On the moving side of a capacitive sensor, this electrode faces a fixed probe of 5.1 mm diameter that is ringed by an earthed guard. Its own holder has a front face, taken here as datum: behind it lie a pocket 5.5 mm in diameter and, 1.5 mm deep, an insulating bush with a 1.55 mm bore; the holder's back is at 3.5 mm, where a lead is soldered on. The probe's face stands 1.1 mm in front of the datum, and the free gap should be 0.4 mm at mid-travel and still open when the holder moves 0.28 mm toward it. The field over the probe must stay even to its rim, within 8 mm of room across. 600 a year, in clean-room air.

An even field needs a target wider than the probe, but the holder's pocket is only 5.5 mm wide. So the electrode is stepped: a plate of 7.6 mm diameter and 0.5 mm thickness stands in front of the holder and reaches 1.25 mm past the probe's rim all round.

A neck of 5.1 mm diameter goes down the pocket to the bush, 0.2 mm clear of the pocket's wall, and holds the plate 0.2 mm off the earthed holder. The plate's face is then 0.7 mm in front of the datum, which leaves the 0.4 mm gap, and 0.12 mm after a move of 0.28 mm.

A stem of 1.5 mm diameter passes through the bush and ends 0.8 mm behind the holder, for the solder joint.

All steps are round, so it is turned in one piece from aluminium 7075-T6. The face is lapped, and nickel plating takes the solder.

The model, in CadQuery:

```python
"""Target electrode."""

import cadquery as cq

PLAY = 0.2
ELECTRODE_D, ELECTRODE_T, STEM_D, STEM_L = 5.1, 1.5, 1.5, 4.3
TARGET_D = 7.6
TARGET_T = 0.5


def make_electrode():
    return (
        cq.Workplane("XY")
        .circle(ELECTRODE_D / 2)
        .extrude(ELECTRODE_T)
        .faces(">Z")
        .workplane()
        .circle(STEM_D / 2)
        .extrude(STEM_L - ELECTRODE_T)
    )


target = (
    make_electrode()
    .faces("<Z")
    .workplane()
    .circle(ELECTRODE_D / 2)
    .extrude(PLAY)
    .faces("<Z")
    .workplane()
    .circle(TARGET_D / 2)
    .extrude(TARGET_T)
)

result = target
```
